A pair of hub-holding pliers for oily, damp workshops needs its swinging jaw, 20,000 a year. It turns on a 5 mm rivet, the datum, in a gap of 4.1 mm; x is negative toward the work. The fixed jaw leaves a recess of 7 mm radius round that rivet. A handle's fork, 4.2 mm inside, drives the jaw through a second 5 mm rivet at (-4, -40), and the fork's web comes within about 9.4 mm of that rivet's centre. A return spring with a hook of 0.8 mm wire pulls rearward at (2.5, -26). The jaws shut on y = -4. Near x = -150 this jaw must enter a hub groove 4 mm wide and 3 mm deep, at least 20 mm below its plate, leaning up to 20°. An 8 mm pin with a 6.5 mm shank stands on the opposite face at (-134, -15.5). Sideways load at the tip reaches 531 N, balanced by 2.1 kN at the handle's rivet, with 1,000 N from the groove or 1,670 N on the pin, mostly along the jaw.

Two levers in one plate: 151 mm to the work and 40 mm to the handle. I blank it from 4 mm C45, bend the tip, harden it to 44 HRC and nickel plate it. Steel this hard can crack from the hydrogen that plating leaves in it, so it is baked at about 200 °C within four hours of the bath.

Round the main pivot the boss has a radius of 6.5 mm, to turn inside the 7 mm recess. That leaves 3.9 mm of metal beside the 5.2 mm hole, less than the plate's thickness, so the hole is drilled and not punched. The heel's end is rounded to stay within 9.1 mm of the handle's rivet, clear of the web.

The spring's eye is 3 mm, countersunk to 6 mm from both faces. This leaves a 1 mm land that a small wire hook can wrap round.

The blade is 30 mm wide, tapering to 22.5 mm, and its tip reaches 27 mm down. A bevel of 1.5 mm over 5 mm lets the leaning edge into the 4 mm groove.

CAD program (CadQuery, mm):

```python
"""Moving jaw."""

import cadquery as cq

PLATE = 4                                  # thickness
RIVET_HOLE = 5.2
INNER_EDGE = -4                            # the jaws shut on this line
JAW_WIDTH, NECK_WIDTH, TIP_WIDTH = 30, 22.5, 12
TAPER_X, BEND_X = -110, -143
BEND_R = 6                                 # the least that this steel bears
TIP_DEPTH, TIP_R = 29, 1.5                 # from the middle of the plate; its corners
DROP = BEND_R + PLATE / 2                  # the bend ends so far under the middle of the plate
NOSE = BEND_X - BEND_R - PLATE             # x of the tips' outer faces
BEVEL_DEPTH, BEVEL_WIDTH = 1.5, 5          # along the edge that enters the hub's groove
BOSS = 6.5
MOVING_HEEL = [(-BOSS, INNER_EDGE, 2), (-BOSS, BOSS, 6.4), (BOSS, BOSS, 6.4), (BOSS, -27, 12), (4, -33.5, 6), (4, -48, 7.5),
               (-10, -48, 6), (-17, INNER_EDGE - JAW_WIDTH, 6)]
HEEL_PIVOT = (-4, -40)                     # the handle's rivet
SPRING_EYE, EYE_D, EYE_SINK = (2.5, -26), 3, 6
PIN_X, PIN_INSET = -134, 11.5
PIN_HOLE = 6.5
PIN_SINK = 7


def outline(rows):
    """The face inside corners (x, y, radius)."""
    points = [row[:2] for row in rows]
    sketch = cq.Sketch().polygon(points + points[:1])
    for x, y, radius in rows:
        if radius:
            sketch = sketch.reset().vertices(cq.selectors.NearestToPointSelector((x, y, 0))).fillet(radius)
    return sketch.reset()


def jaw_outline(side, root):
    """The flat of a jaw up to the bend; side is 1 for the fixed jaw and -1 for the moving one."""
    return [(BEND_X, INNER_EDGE, 0), *root, (TAPER_X, INNER_EDGE + side * JAW_WIDTH, 30), (BEND_X, INNER_EDGE + side * NECK_WIDTH, 0)]


def pin_place(side):
    return PIN_X, INNER_EDGE + side * PIN_INSET


def make_jaw(side, root, holes, hole_d):
    flat = (
        cq.Workplane("XY", origin=(0, 0, -PLATE / 2))
        .placeSketch(outline(jaw_outline(side, root)))
        .extrude(PLATE)
    )
    bend = (
        cq.Workplane("ZY", origin=(BEND_X, 0, -DROP))
        .center(0, 0)
        .moveTo(DROP, INNER_EDGE + side * NECK_WIDTH / 2)
        .rect(PLATE, NECK_WIDTH)
        .revolve(90, (0, 0, 0), (0, -1, 0))
    )
    tip_rows = [(0, -DROP, 0), (NECK_WIDTH, -DROP, 0), (TIP_WIDTH, -TIP_DEPTH, TIP_R), (0, -TIP_DEPTH, TIP_R)]
    tip = (
        cq.Workplane("YZ", origin=(NOSE, 0, 0))
        .placeSketch(outline([(INNER_EDGE + side * y, z, r) for y, z, r in tip_rows]))
        .extrude(PLATE)
    )
    bevel = (
        cq.Workplane("XY")
        .polyline([(NOSE, INNER_EDGE), (NOSE + BEVEL_DEPTH, INNER_EDGE), (NOSE, INNER_EDGE + side * BEVEL_WIDTH)])
        .close()
        .extrude(-TIP_DEPTH)
    )
    return (
        flat.union(bend).union(tip).cut(bevel)
        .copyWorkplane(cq.Workplane("XY", origin=(0, 0, PLATE / 2)))
        .pushPoints(holes)
        .hole(hole_d)
        .copyWorkplane(cq.Workplane("XY", origin=(0, 0, PLATE / 2)))
        .pushPoints([pin_place(side)])
        .cskHole(PIN_HOLE, PIN_SINK, 90)
    )


jaw = make_jaw(-1, MOVING_HEEL, [(0, 0), HEEL_PIVOT], RIVET_HOLE)
for plane, z in (("XY", PLATE / 2), ("YX", -PLATE / 2)):
    jaw = (
        jaw.copyWorkplane(cq.Workplane(plane, origin=(*SPRING_EYE, z)))
        .pushPoints([(0, 0)])
        .cskHole(EYE_D, EYE_SINK, 90)
    )

result = jaw
```
